What makes this toy move is a lump spinning off-centre on its motor shaft. It must pull with about 2.7 N at 9,000 rpm.

The shaft points down. Measure up from its tip. It is 2.0 mm across, with a straight knurl 2.2 mm across from 0.6 to 4.6 mm. The deck that carries the motor begins at 5.8 mm and is soft board, so nothing may rub on it. To the sides there is free room to a radius of 28 mm, where three fins stand. Their feet are 15 mm below the tip, and the toy may be put down on them.

The part goes on once, at the factory, with the shaft's other end supported, and must never come off in a child's hands. Keep it smooth, since fingers can reach it. The motor is a small one, so keep the pull close to its bearing. Quantity: 50,000 a year.

At 9,000 rpm, or 942 rad/s, 2.7 N takes 3 g mm of unbalance. There is plenty of room, so plastic will do and no metal slug is needed. An acetal disc 16 mm across and 3.5 mm thick weighs about 1 g, and its centre is 3 mm from the shaft. It sweeps a radius of 11 mm, far inside the fins.

A hub on the upper side, 5.5 mm across and 2.2 mm high, lengthens the grip. The bore is 1.98 mm, so the 2.2 mm knurl bites in over its full 4 mm, with at least 1.7 mm of wall round the bore. A 0.3 mm chamfer guides the shaft in.

Pressed home, the disc's flat face is 0.7 mm below the shaft's tip, so the tip is sunk. The hub stops 0.8 mm short of the deck and the disc 3 mm.

The part is injection moulded, with 1 degree of draft from the flat face and a 0.8 mm radius on the disc's upper edge. The lower edge stays square, because the mould parts there, so it must come out free of flash.

The model, in CadQuery:

```python
"""Off-centre weight. z = 0 is the disc's flat face, 0.7 below the shaft's tip; z points up along the shaft's axis."""

import cadquery as cq

EDGE = 0.8  # radius of small outer edges
BREAK = 0.3  # chamfer at the bore's upper mouth
WEIGHT_D, WEIGHT_T, WEIGHT_OFFSET = 16, 3.5, 3
WEIGHT_HUB_D, WEIGHT_HUB_H, WEIGHT_BORE = 5.5, 2.2, 1.98
WEIGHT_DRAFT = 1

weight = (
    cq.Workplane("XY")
    .moveTo(WEIGHT_OFFSET, 0)
    .circle(WEIGHT_D / 2)
    .extrude(WEIGHT_T, taper=WEIGHT_DRAFT)
    .faces(">Z")
    .edges()
    .fillet(EDGE)
)
hub = (
    cq.Workplane("XY")
    .workplane(offset=WEIGHT_T)
    .circle(WEIGHT_HUB_D / 2)
    .extrude(WEIGHT_HUB_H, taper=WEIGHT_DRAFT)
)
bore = cq.Workplane("XY").circle(WEIGHT_BORE / 2).extrude(WEIGHT_T + WEIGHT_HUB_H)  # for the 130 motor's knurled 2 mm shaft
weight = weight.union(hub).cut(bore)
weight = weight.faces(">Z").edges(cq.selectors.RadiusNthSelector(0)).chamfer(BREAK)

result = weight
```
